A folding quadcopter needs a top shell that closes its hull, carries its top cover and roofs both rear arm hinges. Measured from the floor under the rotor centre (x forward, z up), the arms' rings sit at x −35.6, y ±26, z 12.7, on axes leaning 6° forward and inward. Each ring leaves 4.1 mm of free bore at its seat and 6.7 mm at the roof, 10.1 mm higher. There a sprung cam pushes up with 17 N and must click at both ends of a 112° fold; its two ridges run at 4.2 mm radius. This shell shares the open stop, about 5 mm from the pivot, against a 5 N knock at the motor, 70 mm out. It alone stops the folded arm. A battery 29.8 mm wide, with its top at z 35.5, enters from the tail. Screws rise through both hinges and, at x 24.5, y ±21.3, through a deck whose top is at z 40.9. Cover screws sit at x 6.5, y ±15.9, and rise through the cover's tabs, whose top is at z 47.1. We need 100,000 a year, from moulds without side slides.

The hinges decide this shell. Each needs a post that leans 6°, yet the mould must open straight up. I taper the post 7° a side, so even its steep flank keeps one degree of release. It runs 0.2 mm smaller than the free bore at the seat and 0.3 mm smaller at the roof, and the screw from below goes vertically into its core.

The knock gives 5 × 70 / 5 = 70 N at the open stop. The ear's rear wall is therefore thickened inward to about 1.7 mm, up to the ring, and runs into a web under the roof. The cam's grooves are cut 2.5° past each stop, so the cam keeps the arm pressed home.

ABS suits the thin hull and takes tapping screws. Walls are 1.1 mm, 1.3 on the flanks, and 2.1 round the battery mouth, which is open at its lower edge. The slit round the tail is formed where the mould halves shut on each other. A small post bridges it and carries the frame above.

The model, in CadQuery:

```python
"""Upper body."""

from math import cos, hypot, radians, sin, tan
import cadquery as cq

WALL = 1.1
RIB = 1.0
DRAFT = 1.0
LEAD_IN = 0.4
BIG_PILOT, BIG_BOSS = 1.35, 3.8  # tapping screw 1.7
SMALL_PILOT, SMALL_BOSS = 1.1, 3.2  # tapping screw 1.4
SHORT_SCREW = 4
BOARD_SCREW = 5
LONG_SCREW = 6
TAIL_X = -48
NOSE_X = 52
SHELF_Z = 29.5
DECK_Z = 39.8
TAIL_R, TAIL_SEAM_Z, SLOT_X = 3, 17.5, 4.5
TAIL_WALL, FLANK_WALL = 2.1, 1.3  # of the upper body, which carries the rear hinges
SEAM = [(-100, TAIL_SEAM_Z), (-44, TAIL_SEAM_Z), (-10.5, 14), (1, 27.5), (SLOT_X, SHELF_Z), (6, DECK_Z), (120, DECK_Z)]  # x, z
UPPER_ROWS = [  # x, then half-width and height of the crease, the sill, the brow and the top edge
    (-45, (17.8, 42.3), (16.6, 44.6), (14.9, 50.2), (13.9, 52.2)),
    (-30, (18.0, 42.6), (16.6, 46.3), (14.9, 51.1), (13.9, 53.2)),
    (-16, (18.3, 43.3), (16.6, 48.2), (14.9, 52.0), (13.9, 54.4)),
    (-6, (18.5, 44.3), (16.7, 49.4), (14.9, 52.8), (13.9, 55.3)),
    (3, (19.2, 45.3), (18.2, 50.0), (15.0, 54.5), (13.9, 56.1)),
    (11, (21.6, 45.8), (21.1, 50.6), (15.5, 55.6), (14.3, 56.8)),
    (19, (24.9, 46.2), (24.5, 51.4), (17.4, 56.3), (16.0, 57.2)),
    (26, (27.4, 47.0), (27.1, 52.6), (21.4, 56.4), (20.0, 57.2)),
    (33, (28.5, 48.0), (28.1, 53.2), (26.8, 55.7), (25.7, 56.6)),
    (42, (28.8, 48.0), (28.3, 53.2), (27.5, 55.6), (26.5, 56.4)),
    (54, (28.5, 48.0), (28.0, 53.2), (27.2, 55.6), (26.2, 56.3))]
FRAME_W = 1.3
SLIT = [(-52, 43.9), (-8.7, 49), (-7.5, 49.6), (-7, 50.6), (-7, 52.5), (-52, 49.7)]  # x, z: the cover shows here, round the tail
SLIT_POST_W = 3.6
SCOOP_AT, SCOOP_TURN = (16.6, 20.5), 19
SCOOP_ROWS = [(50.6, 8.0, 0.9), (51.1, 10.6, 1.9), (52.5, 13.0, 2.9), (54.8, 14.3, 3.4), (60, 15.2, 3.8)]  # z, half-length, half-width
SHOULDER_SCREW = (24.5, 21.3)
EAR = [(-43.8, 12), (-43.7, 26.5), (-39.8, 34), (-25.5, 34.8), (-11.5, 12)]
EAR_TOP = 12
EAR_SKIRT = 10.1
EAR_EDGE, EAR_R = 1.0, 4
UPPER_MOUTH = (0, -0.1)
EAR_STOP_X, EAR_STOP_Y, EAR_STOP_TAPER, EAR_STOP_R = -42, 16, 3, 0.55  # the ear's rear wall is the open stop: it is thick up to the ring
STOP_WEB = [(5, 1), (5, 9)]  # along and across the rear arm: the outer end of the web that ties this wall to the roof
COVER_HEM_Z = 52.4
COVER_SCREW, COVER_TAB_Z = (6.5, 15.9), 47.1
COVER_LUG_X, COVER_LUG_Y = 37.3, 25  # pinched between a pillar of the deck and a rib of the upper body
ARM_W = 9.5
REAR_PIVOT = (-35.6, 26, 12.7)
REAR_OPEN, REAR_FOLD = 117.9, -112
REAR_LEAN, REAR_TAPER = 6, 7
REAR_POST, REAR_SPIGOT = 3.45, 1.8
HINGE_H = 10.1
HINGE_SEAT_T = 3.1
PAD_D = 12.2
CAM_RIDGE, CAM_RIDGE_W, CAM_RIDGE_H = (3.35, 5), 1.6, 0.65  # detent
CAM_FLANK, CAM_CLICK, CAM_PAST = 40, 0.5, 2.5
DECK_TOP = DECK_Z + WALL
PACK_END, PACK_Z1 = 14.9, 35.5


def way(angle, length=1.0):
    return cq.Vector(length * cos(radians(angle)), length * sin(radians(angle)), 0)


def slope(angle):
    return tan(radians(angle))


def inset(points, by):
    """The closed outline moved inward."""
    turn = 1 if sum(a[0] * b[1] - a[1] * b[0] for a, b in zip(points, [*points[1:], points[0]])) > 0 else -1
    out = []
    for a, b, c in zip([points[-1], *points], points, [*points[1:], points[0]]):
        n, m = (cq.Vector(p[1] - q[1], q[0] - p[0], 0).normalized() * turn for p, q in ((a, b), (b, c)))
        out.append((cq.Vector(*b) + (n + m) * (by / (1 + n.dot(m)))).toTuple()[:2])
    return out


def outline(points, z):
    return cq.Wire.makePolygon([cq.Vector(x, y, z) for x, y in points], close=True)


def drafted(points, z0, z1, draft=DRAFT):
    """The outline at z0, extruded to z1 and narrowing on the way."""
    return cq.Solid.makeLoft([outline(points, z0), outline(inset(points, (z1 - z0) * slope(draft)), z1)], True)


def block(x0, x1, y0, y1, z0, z1, draft):
    return drafted([(x0, y0), (x1, y0), (x1, y1), (x0, y1)], z0, z1, draft)


def peg(x, y, z0, z1, d, draft=0.0):
    """A round of diameter d at z0, narrowing toward z1."""
    foot, up, high = cq.Vector(x, y, z0), cq.Vector(0, 0, 1), z1 - z0
    if draft:
        return cq.Solid.makeCone(d / 2, d / 2 - high * slope(draft), high, foot, up)
    return cq.Solid.makeCylinder(d / 2, high, foot, up)


def pin(x, y, z0, z1, d, draft=0.0):
    """A round whose tip, of diameter d at z0, has a lead-in."""
    z = z0 + LEAD_IN
    shank = d - 2 * LEAD_IN * slope(draft)
    return peg(x, y, z0, z, shank - 2 * LEAD_IN, -45).fuse(peg(x, y, z, z1, shank, draft))


def across(profile, y0=-80.0, y1=80.0):
    """A side profile (x, z), extruded from y0 to y1."""
    return cq.Workplane("XZ", origin=(0, y0, 0)).polyline(profile).close().extrude(y0 - y1)


def below(line):
    return across([*line, (line[-1][0], -40), (line[0][0], -40)])


def pair(*shapes):
    """The shapes of the left side, and their mirror images."""
    return cq.Workplane("XY").newObject([*shapes, *(s.mirror("XZ") for s in shapes)])


def fair(points, stations):
    """A smooth curve through the points that never overshoots them."""
    rates = [[(v - u) / (t - s) for u, v in zip(a, b)] for a, b, s, t in zip(points, points[1:], stations, stations[1:])]
    ways = [rates[0], *([2 * p * q / (p + q) if p * q > 0 else 0 for p, q in zip(a, b)] for a, b in zip(rates, rates[1:])), rates[-1]]
    return cq.Edge.makeSpline([cq.Vector(*p) for p in points], [cq.Vector(*w) for w in ways], parameters=list(stations), scale=False)


def waterline(side, tail, tail_r):
    """A loop round the body: the left side's points (x, y, z), a rounded tail, and a straight run across the nose."""
    _, y, z = side[0]
    flank = fair([(tail + tail_r, y, z), *side[1:]], [p[0] for p in side])
    corner = cq.Edge.makeThreePointArc(
        cq.Vector(tail, y - tail_r, z), cq.Vector(tail + tail_r, y - tail_r, z) + way(135, tail_r), cq.Vector(tail + tail_r, y, z))
    ends = [cq.Edge.makeLine(cq.Vector(x, y, z), cq.Vector(x, -y, z)) for x, y, z in ((tail, y - tail_r, z), side[-1])]
    return cq.Wire.assembleEdges([corner, flank, ends[1], flank.mirror("XZ"), corner.mirror("XZ"), ends[0]])


def hinge_plane():
    """The seat of the left arm's ring: z along the hinge, x half-way through the fold."""
    middle = REAR_OPEN + REAR_FOLD / 2
    return cq.Plane(origin=REAR_PIVOT, xDir=way(middle), normal=way(middle - 90, slope(REAR_LEAN)) + cq.Vector(0, 0, 1))


def over(z):
    """All that lies above the height z of the hinge's plane."""
    return cq.Workplane(hinge_plane()).workplane(offset=z).rect(70, 70).extrude(40).val()


def post():
    """The hinge post, which hangs from the roof and widens toward it."""
    return pin(0, 0, -REAR_SPIGOT, HINGE_H + 0.05, REAR_POST, -REAR_TAPER).moved(hinge_plane().location)


def hinge_pad():
    return peg(0, 0, HINGE_H, EAR_TOP - 0.6, PAD_D + 0.4, -REAR_TAPER).moved(hinge_plane().location)


def detent_grooves():
    """In the roof. Each pair lies a little past its stop, so that the cam presses the arm against it."""
    half = CAM_RIDGE_W / 2 - (CAM_RIDGE_H - CAM_CLICK) * slope(CAM_FLANK) + (CAM_RIDGE[1] - 0.15) * slope(CAM_PAST)
    groove = block(CAM_RIDGE[0] - 0.1, CAM_RIDGE[1] + 0.5, -half, half, HINGE_H, HINGE_H + 0.9, CAM_FLANK)
    turns = [end * (abs(REAR_FOLD) / 2 + CAM_PAST) + lug for end in (1, -1) for lug in (90, -90)]
    return [groove.moved(hinge_plane().location * cq.Location(cq.Vector(0, 0, 0), cq.Vector(0, 0, 1), turn)) for turn in turns]


def upper_sections(wall):
    """For each row, the corners of the shell's section from its hem to its top edge, moved in by wall."""
    rows = []
    for k, (x, *edge) in enumerate(UPPER_ROWS):
        a, b = UPPER_ROWS[max(k - 1, 0)], UPPER_ROWS[min(k + 1, len(UPPER_ROWS) - 1)]
        edge = [(edge[0][0] + 0.5, 10), *edge]
        moved = inset([(0, 0), (edge[0][0], 0), *edge, (0, edge[-1][1])], wall)[2:-1]
        flare = [hypot(1, (b[max(j, 1)][0] - a[max(j, 1)][0]) / (b[0] - a[0])) * (FLANK_WALL / WALL if j < 2 else 1) for j in range(5)]
        rows.append([(x, y + (u - y) * f, v) for (y, _), (u, v), f in zip(edge, moved, flare)])
    return rows


def upper_loop(side):
    inward = UPPER_ROWS[0][1][0] - side[0][1]
    return waterline(side, TAIL_X + inward, max(TAIL_R - 0.25 * inward, 1))


def upper_skin(wall=0.0):
    """The outside of the upper body; with wall, the room in it, which runs out through the cover's opening."""
    rows, tops = upper_sections(wall), [(x + bool(wall) * (x > NOSE_X), *top) for x, *_, top in UPPER_ROWS]
    sides = [[(tops[k][0], y, z if j else 10 - wall) for k, (_, y, z) in enumerate(r[j] for r in rows)] for j in range(4)]
    if wall:
        lip = FRAME_W * wall / WALL
        sides += [[(x, y - lip, z - 0.9 * wall) for x, y, z in tops], [(x, y - lip - 0.2, 66) for x, y, z in tops]]
    else:
        sides += [tops, [(x, y - 2.6, z + 0.1) for x, y, z in tops], [(x, y - 3.2, 62) for x, y, z in tops]]
    return cq.Solid.makeLoft([upper_loop(side) for side in sides], True)


def scoop(wall=0.0):
    ovals = []
    for z, a, b in SCOOP_ROWS:
        at = cq.Vector(*SCOOP_AT, z - wall * (SCOOP_ROWS[-1][0] - z) / 9.6)
        oval = cq.Wire.assembleEdges([cq.Edge.makeEllipse(a + wall, b + wall)])
        ovals.append(oval.moved(cq.Location(at, cq.Vector(0, 0, 1), SCOOP_TURN)))
    return cq.Solid.makeLoft(ovals)


def ear_loft(loops):
    """Through the outlines, with the two outer corners rounded; each comes with how far it was moved in."""
    return cq.Solid.makeLoft([loop.fillet2D(EAR_R - by, sorted(loop.Vertices(), key=lambda v: v.Y)[-2:]) for loop, by in loops], True)


def upper_ear(wall=0.0):
    """The left ear's roof and skirt: it leans with the hinge."""
    seat = hinge_plane()

    def on_roof(points, h):
        flat = [cq.Vector(x, y, seat.origin.z) for x, y in points]
        return cq.Wire.makePolygon([p + cq.Vector(0, 0, (h - seat.zDir.dot(p - seat.origin)) / seat.zDir.z) for p in flat], close=True)

    plan = inset(EAR, wall)
    rows = [(0, -6 - wall), (0.3, EAR_TOP - EAR_EDGE - 0.4 * wall), (0.3 + EAR_EDGE - 0.55 * wall, EAR_TOP - wall)]
    return ear_loft([(on_roof(inset(plan, by), h), wall + by) for by, h in rows])


def ear_mouth(open_gap, folded_gap):
    """The plan of the room that the left rear arm swings through, between its two stops. The gaps make up for the draft."""
    hub, half = cq.Vector(*REAR_PIVOT[:2]), ARM_W / 2
    opened, folded = REAR_OPEN, REAR_OPEN + REAR_FOLD
    a, b = hub + way(opened + 90, half + open_gap), hub + way(folded - 90, half + folded_gap)
    return [p.toTuple()[:2] for p in (a - way(opened, 3), a + way(opened, 16), hub + way(60, 30), b + way(folded, 20), b + way(folded, 4), hub + way(-90, 3))]


def stop_plan():
    """The plan of the left rear arm's open stop: the ear's rear wall and its web."""
    end = on_arm(STOP_WEB)
    return [(TAIL_X, EAR_STOP_Y), (end[0][0], EAR_STOP_Y), *end]


def upper_stop():
    """The wall thickens from the seam toward the roof, and runs into its web with a round."""
    z0, z1 = TAIL_SEAM_Z - 0.5, REAR_PIVOT[2] + EAR_TOP + WALL
    room = (
        cq.Workplane(obj=block(EAR_STOP_X, REAR_PIVOT[0], 0, 40, z0, z1, EAR_STOP_TAPER))
        .cut(over(HINGE_H))
        .faces(">Z").edges("<X").fillet(EAR_STOP_R)
    )
    return drafted(stop_plan(), z0, z1, -DRAFT).cut(room.val(), upper_skin(WALL)).intersect(upper_ear(WALL / 4))


def make_upper_body():
    x, y, z = REAR_PIVOT
    room = (
        cq.Workplane(obj=upper_skin(WALL))
        .cut(pair(scoop(WALL)))
        .union(pair(upper_ear(WALL)))
        .cut(across([(-60, 5), (TAIL_X + TAIL_WALL - 0.4, 5), (TAIL_X + TAIL_WALL, 46), (-60, 46)]))  # the frame of the battery mouth
    )
    return (
        cq.Workplane(obj=upper_skin())
        .union(pair(upper_ear()))
        .cut(room)
        .cut(pair(scoop()))
        .union(pair(upper_stop()))
        .cut(below(SEAM))
        .cut(past_nose())
        # the slit round the tail, and the post that carries the frame over it
        .cut(across(SLIT))
        .union(slit_post())
        # battery mouth and arm slots
        .cut(block(-55, -44, -PACK_END - 0.45, PACK_END + 0.45, 10, PACK_Z1 + 0.2, 0.6))
        .cut(pair(drafted(ear_mouth(*UPPER_MOUTH), 8, 30, 0.5).cut(over(EAR_SKIRT))))
        # rear hinge posts
        .union(pair(post(), hinge_pad()))
        .cut(pair(*detent_grooves(), peg(x, y, z - 2, z + LONG_SCREW - HINGE_SEAT_T + 0.8, BIG_PILOT)))
        # screw bosses under the shoulders
        .union(pair(peg(*SHOULDER_SCREW, DECK_TOP, 55, BIG_BOSS, -0.5).cut(scoop(WALL / 2))))
        .union(pair(cover_boss(), cover_rib()))
        .cut(pair(
            peg(*SHOULDER_SCREW, DECK_TOP, DECK_Z + BOARD_SCREW + 0.8, BIG_PILOT),
            peg(*COVER_SCREW, COVER_TAB_Z, COVER_TAB_Z + SHORT_SCREW - WALL + 0.5, SMALL_PILOT)))
    )


def past_nose():
    return across([(NOSE_X + 0.05, DECK_Z - 1), (NOSE_X - 0.25, 70), (130, 70), (130, DECK_Z - 1)])


def slit_post():
    return across([(-46.75, 44.3), (-45.1, 50.6), (-44.05, 50.6), (-45.6, 44.3)], -SLIT_POST_W / 2, SLIT_POST_W / 2)


def cover_boss():
    return peg(*COVER_SCREW, COVER_TAB_Z, 56, SMALL_BOSS, -0.5).intersect(upper_skin(WALL / 2)).cut(scoop(WALL / 2))


def cover_rib():
    rib = block(COVER_LUG_X - RIB / 2, COVER_LUG_X + RIB / 2, COVER_LUG_Y + 0.2, 29, COVER_HEM_Z + WALL, 56, -0.5)
    return rib.intersect(upper_skin(WALL / 2))


def on_arm(points):
    """Points given along and across the left arm, in the body's plan."""
    hub = cq.Vector(*REAR_PIVOT[:2])
    return [(hub + way(REAR_OPEN, u) + way(REAR_OPEN + 90, v)).toTuple()[:2] for u, v in points]


result = make_upper_body()
```
